- The pivot of a folding opera-glass handle; it also sets the pressure of the hinge's friction washers.
- Datum: the rear face of the fixed lug. The handle is in front, toward -z.
- Lug: brass, 2.5 mm thick, hole Ø4.0.
- Washers: 0.5 mm thick on each side of the lug, holes Ø4.05 with flats 3.13 mm apart. They must turn with the handle.
- Behind the rear washer: three disc springs in series, 8 x 4.2 x 0.4 mm. Pressed to 0.467 mm high each, they give the 190 N wanted.
- Handle stem: flat at z = -3.0; pocket 3 x 4 mm, 1 mm deep; then a Ø2.1 hole through to a Ø6.4 ball's surface at z = -7.5, with a 90° countersink of Ø3.
- Worst pull, with the handle forced sideways: 330 N. Torque up to 0.1 N m.
- Permanent joint, greased, indoors. One each, 300 a year.

The pin must run in a brass lug and also be riveted, so I choose phosphor bronze, which can be upset. It is turned, its flats are milled, and its tail is headed at assembly.

The length under the head decides the friction. Springs 1.4, washers 1.0, lug 2.5 and pocket 1.0 add up to 5.9 mm, and the shoulder bottoms in the pocket at exactly that, however hard the rivet is struck.

The shank is Ø3.9, for 0.1 mm of play in the lug, with flats 2.98 mm apart along its whole length. They key both washers and the stem together, so no torque reaches the rivet and nothing rubs on the springs.

The head, Ø6 by 1.8 mm, covers the springs' 4.2 mm bore. The Ø2 tail fills the countersink to Ø3 and follows the ball's surface. At 330 N it carries 330 / 3.14 mm² = 105 MPa.

CAD program (CadQuery, mm):

```python
"""Hinge pin. The journal in the lug. Its flats key the washers to the stem, its shoulder sets the springs, and its tail is riveted flush with the ball.

z = 0 is the underside of the head, 1.9 mm behind the lug's rear face; the handle is toward -z.
"""

from math import asin, cos, sin, sqrt
import cadquery as cq

HINGE_PLAY = 0.1
PILOT_PLAY = 0.02
BALL_D = 6.4
LAP_AT = 1.3
HINGE_HOLE, PIN_HEAD, SHOULDER_L, RIVET_D, RIVET_HEAD_D = 4, (6, 1.8), 5.9, 2, 3
KEY_W = 3
KEY_DEPTH = 1
FRICTION_D = 8.5
SINK_AT, SINK_H = sqrt(BALL_D**2 - RIVET_HEAD_D**2) / 2, (RIVET_HEAD_D - RIVET_D) / 2
RIVET_L = LAP_AT - KEY_DEPTH + SINK_AT - SINK_H

# Head
head = cq.Workplane("XY").circle(PIN_HEAD[0] / 2).extrude(PIN_HEAD[1]).edges(">Z").fillet(PIN_HEAD[1] / 3)

# Journal with its two flats
flats = cq.Workplane("XY").rect(FRICTION_D, KEY_W - PILOT_PLAY).extrude(-SHOULDER_L)
journal = cq.Workplane("XY").circle((HINGE_HOLE - HINGE_PLAY) / 2).extrude(-SHOULDER_L).intersect(flats)

# Riveted tail, its end domed to the ball
rim = -SHOULDER_L - RIVET_L - SINK_H
ball_z = rim + SINK_AT
half_angle = asin(RIVET_HEAD_D / BALL_D) / 2
tail = (
    cq.Workplane("XZ")
    .moveTo(0, ball_z - BALL_D / 2)
    .threePointArc(
        (BALL_D / 2 * sin(half_angle), ball_z - BALL_D / 2 * cos(half_angle)),
        (RIVET_HEAD_D / 2, rim),
    )
    .lineTo(RIVET_D / 2, rim + SINK_H)
    .lineTo(RIVET_D / 2, 0)
    .lineTo(0, 0)
    .close()
    .revolve(360, (0, 0), (0, 1))
)

result = head.union(journal).union(tail)
```
